A crossed-roller bearing, 50 × 66 × 8, carries the output of a small elbow drive. Its inner ring sits against a shoulder on an aluminium flange. Please design what holds it there from the other side.

Take the ring's free face as zero and measure away from the bearing:
- The flange is threaded M50 × 1 from 0.3 to 4.5 mm, with a 0.5 mm chamfer at its end.
- At 4.5 mm a magnetic ring follows, 56 mm across, which must not be touched.
- A fixed cap surrounds all this with a bore of 60 mm.
- The inner ring is 58 mm across. The outer ring begins at 58.04 and must turn freely against it.

The arm tilts the bearing with up to 23 N m. The part is tightened by hand tool before the magnetic ring and the cap go on. We build ten a year.

There is 4.5 mm of length and 60 mm of bore, so the part is a thin ring: 4.3 mm thick and 58 mm across. It clears the magnetic ring by 0.2 mm and the cap by 1 mm all round.

Toward the bearing its edge tapers to 56 mm. It therefore presses only on the inner ring, 1 mm inside that ring's edge, and cannot rub on the outer one.

Thread engages over 3.7 mm. A tilt of 23 N m pulls with about 23 / 0.053 = 430 N on one side, little for a thread of this diameter.

A hexagon inside the cap's bore would leave less than 1 mm of wall over the thread, so two blind holes, 2 mm wide and deep, take a pin spanner from the free face.

Tightening alone wouldn't surely keep it from unscrewing as the arm's load changes. A fifth of a turn would bring it against the magnetic ring, which by then covers the two holes. The clean thread therefore gets medium threadlocker when the part is tightened, sparingly, so that none reaches the bearing.

It is turned and threaded from 7075-T6 tube, which wastes less than bar, and the two holes are milled.

The part in build123d (millimetres):

```python
"""Ring nut."""

import math
from functools import cache
from build123d import *

BEARING_BORE = 50
BEARING_Z = -5
COLLAR_D = 56
RING_NUT_D = 58
RING_NUT_T = 4.3
RING_NUT_PIN = 2
UNDER = (Align.CENTER, Align.CENTER, Align.MAX)


def sin(degrees):
    return math.sin(math.radians(degrees))


def cos(degrees):
    return math.cos(math.radians(degrees))


def polar(r, degrees):
    return r * cos(degrees), r * sin(degrees)


def circle_of(pcd, count, start=0):
    return [polar(pcd / 2, start + 360 * k / count) for k in range(count)]


def at_height(points, z, down=False):
    """Places on a face at z that looks up, or down."""
    return [Pos(x, y, z) * Rot(180 * down, 0, 0) for x, y in points]


def section(points):
    """The half section (r, z) of a round piece; (r, z, radius) is reached by an arc, bulging right of the way if positive."""
    edges = []
    for a, b in zip(points, points[1:] + points[:1]):
        p, q = Vector(a[0], 0, a[1]), Vector(b[0], 0, b[1])
        if len(b) == 2:
            edges.append(Edge.make_line(p, q))
        else:
            rise = b[2] - math.copysign(math.sqrt(b[2] ** 2 - (q - p).length ** 2 / 4), b[2])
            edges.append(Edge.make_three_point_arc(p, (p + q) / 2 + Vector(q.Z - p.Z, 0, p.X - q.X).normalized() * rise, q))
    return Face(Wire(edges))


JOURNAL_R = BEARING_BORE / 2
RING_NUT_Z = BEARING_Z - RING_NUT_T
RING_NUT = [(JOURNAL_R, RING_NUT_Z), (RING_NUT_D / 2 - 0.3, RING_NUT_Z), (RING_NUT_D / 2, RING_NUT_Z + 0.3), (RING_NUT_D / 2, BEARING_Z - 1),
            (COLLAR_D / 2, BEARING_Z), (JOURNAL_R, BEARING_Z)]
RING_NUT_HOLES = circle_of((RING_NUT_D + BEARING_BORE) / 2, 2)


@cache
def make_ring_nut():
    """M50 x 1; clamps the bearing's inner ring against the flange's collar.

    The inner ring's free face, the brief's zero, is at z = -5 here; away from the bearing is -z.
    Medium threadlocker keeps it from unscrewing.
    """
    with BuildPart() as nut:
        revolve(section(RING_NUT), Axis.Z)
        with Locations(*at_height(RING_NUT_HOLES, RING_NUT_Z, down=True)):  # for a pin spanner
            Cylinder(RING_NUT_PIN / 2, RING_NUT_PIN, align=UNDER, mode=Mode.SUBTRACT)
    return nut.part


result = make_ring_nut()
```
